The central unit of a panel-cleaning robot is built on this part, which hangs between two square sleeves whose facing sides are 546 mm apart and 256 mm long. With the robot's middle as datum and x running from sleeve to sleeve, it carries an electronics box on four M6 screws at x = -29 and 237, y = ±174, a battery of 155 × 165 mm centred at (-145, -18), four posts on M6 screws at (-233, ±48) and (-56, ±108), and a water valve at (-140, 170) on two M4 screws 30 mm apart along x. Two cleats hold the battery at y = -107 and 71, each on M4 screws at x = -185 and -105. Two 10 mm water hoses are tied down along the +y and -x edges. Its underside is 55 mm above the glass, the round rods on which the sleeves sit are 596 mm apart with their axes 31 mm above that underside, and motor leads that run below must come up at the edge near (-5, -225) without crossing the battery's way. All this weighs about 20 kg and jolts treble it; the place is wet, and 150 are built a year.

One sheet can be floor and both end brackets. The tray is 4 mm 5052-H32, an alloy that bends well and stands up to wet, laser-cut with a wall bent up at each end. The walls are 50 mm high and 256 mm long, to match the sleeves, with three 5.5 mm holes at the rods' height. The floor between them widens to 450 mm for the box's screws.

Windows save mass, mainly two of 190 × 120 mm under the box. With the leads' notch and a small window beside them, 160 mm of width remain. The sleeves can turn on their rods, so the span is 596 mm. With 600 N spread over 546 mm of it, the bending there is 300 × 298 - 300 × 136.5 = 48,450 Nmm, and 48,450 / 427 mm³ = 113 MPa, without counting the box's own stiffness. The sheet yields at about 160 MPa or more.

A notch 100 mm wide and 28 mm deep lets the leads up beside the box. Pairs of slots hold their ties and those of the hoses, and two longer slots take the battery's strap. The sheet is too large to tumble, so cut edges are broken 0.3 mm with an abrasive wheel.

CAD program (CadQuery, mm):

```python
"""Tray."""

import math
import cadquery as cq


def polar(radius, angle, start=(0, 0)):
    return (start[0] + radius * math.cos(math.radians(angle)), start[1] + radius * math.sin(math.radians(angle)))


def corners(x, y):
    return [(-x, -y), (x, -y), (x, y), (-x, y)]


CLEAR = {3: 3.4, 4: 4.5, 5: 5.5, 6: 6.6, 8: 9, 10: 11, 12: 12.5}
EDGE_BREAK = 0.3  # on cut edges that a hand meets
PULLEY_R = 62.7
BELT_BACK = 2.3
TREAD_H = 11
AXLE_Z = PULLEY_R + BELT_BACK + TREAD_H
ROD_X = 298
ROD_UP = 10
ROD_Z = AXLE_Z + ROD_UP
SLEEVE_W = 50
SLEEVE_L = 256
SLEEVE_SCREWS = (-118, 0, 118)
TRAY_Z, TRAY_T, TRAY_BEND, TRAY_X, TRAY_FLOOR_X, TRAY_Y, TRAY_WALL = 55, 4, 4, ROD_X - SLEEVE_W / 2, 262, 225, 50
TRAY_WINDOWS = [((-150, -144), 90, 44), ((0, 206), 140, 22), ((104, -80), 190, 120), ((104, 80), 190, 120)]
TIE_BRIDGES = [((-85, 210), 0), ((225, 205), 0), ((-248, 60), -90), ((-248, -110), -90),
               ((-215, -190), 0), ((-140, -190), 0), ((-165, -212), 0), ((-75, -212), 0)]
LEAD_NOTCH_X, LEAD_NOTCH_W, LEAD_NOTCH_DEPTH = -5, 100, 28  # the rear motors' leads pass the battery under the tray and come up here
BOX_X = 104
BOX_L = 298
BOX_W = 380
BOX_R = 16
BOX_SCREWS = corners(BOX_L / 2 - BOX_R, BOX_W / 2 - BOX_R)
BATTERY_AT = (-145, -18)
BATTERY_L = 155
BATTERY_W = 165
STRAP_W = 25
CLEAT_W = 12
CLEAT_SCREW = 40
CLEAT_PLAY = 0.5
LONG_POSTS = [(x, side * y) for x, y in ((-233, 48), (-56, 108)) for side in (-1, 1)]
VALVE_AT = (-140, 170)
VALVE_SCREW = 15


def is_cut_edge(edge):
    """Both edges of the bent sheet's outline and openings, without its screw and rivet holes."""
    length = edge.Length()
    across = abs(length - TRAY_T) < 0.001
    bend_line = abs(length - SLEEVE_L) < 0.001 and edge.Center().z < TRAY_WALL - 1
    return not (across or bend_line or edge.IsClosed())


CLEATS = {side: (BATTERY_AT[0], BATTERY_AT[1] + side * ((BATTERY_W + CLEAT_W) / 2 + CLEAT_PLAY)) for side in (-1, 1)}
CLEAT_SCREWS = [(x + side * CLEAT_SCREW, y) for x, y in CLEATS.values() for side in (-1, 1)]
VALVE_SCREWS = [(VALVE_AT[0] + side * VALVE_SCREW, VALVE_AT[1]) for side in (-1, 1)]
LEAD_NOTCH = ((LEAD_NOTCH_X, -TRAY_Y), LEAD_NOTCH_W, 2 * LEAD_NOTCH_DEPTH)
ON_FLOOR = (True, True, False)

# bent channel with the two side walls
inside = (
    cq.Workplane("XY")
    .box(2 * (TRAY_X - TRAY_T), SLEEVE_L, TRAY_WALL, centered=ON_FLOOR)
    .edges("|Y and <Z")
    .fillet(TRAY_BEND)
    .translate((0, 0, TRAY_T))
)
tray = (
    cq.Workplane("XY")
    .box(2 * TRAY_X, SLEEVE_L, TRAY_WALL, centered=ON_FLOOR)
    .edges("|Y and <Z")
    .fillet(TRAY_BEND + TRAY_T)
    .cut(inside)
)

# floor
floor = (
    cq.Workplane("XY")
    .box(2 * TRAY_FLOOR_X, 2 * TRAY_Y, TRAY_T, centered=ON_FLOOR)
    .edges("|Z")
    .fillet(30)
)
tray = tray.union(floor)

# windows and lead notch
for (x, y), length, width in TRAY_WINDOWS + [LEAD_NOTCH]:
    window = (
        cq.Workplane("XY", origin=(x, y, 0))
        .box(length, width, TRAY_T, centered=ON_FLOOR)
        .edges("|Z")
        .fillet(10)
    )
    tray = tray.cut(window)
tray = (
    tray.edges("|Z")
    .filter(lambda e: e.Center().y < -TRAY_Y + 0.01 and abs(e.Center().x - LEAD_NOTCH_X) < LEAD_NOTCH_W)
    .fillet(5)
)

# strap and cable tie slots
tray = tray.cut(
    cq.Workplane("XY")
    .pushPoints([(BATTERY_AT[0] + side * (BATTERY_L / 2 + 2), BATTERY_AT[1]) for side in (-1, 1)])
    .slot2D(STRAP_W + 6, 4, 90)
    .extrude(TRAY_T)
)
for at, heading in TIE_BRIDGES:
    tray = tray.cut(
        cq.Workplane("XY")
        .pushPoints([polar(6, heading + side, at) for side in (-90, 90)])
        .slot2D(9, 3, heading)
        .extrude(TRAY_T)
    )

# screw holes in the floor
for points, d in (
    (LONG_POSTS + [(BOX_X + x, y) for x, y in BOX_SCREWS], CLEAR[6]),
    (CLEAT_SCREWS + VALVE_SCREWS, CLEAR[4]),
):
    tray = tray.cut(cq.Workplane("XY").pushPoints(points).circle(d / 2).extrude(TRAY_T))

# screw holes in the walls
tray = tray.cut(
    cq.Workplane("YZ")
    .pushPoints([(y, ROD_Z - TRAY_Z) for y in SLEEVE_SCREWS])
    .circle(CLEAR[5] / 2)
    .extrude(TRAY_X, both=True)
)

result = tray.edges().filter(is_cut_edge).chamfer(EDGE_BREAK)
```
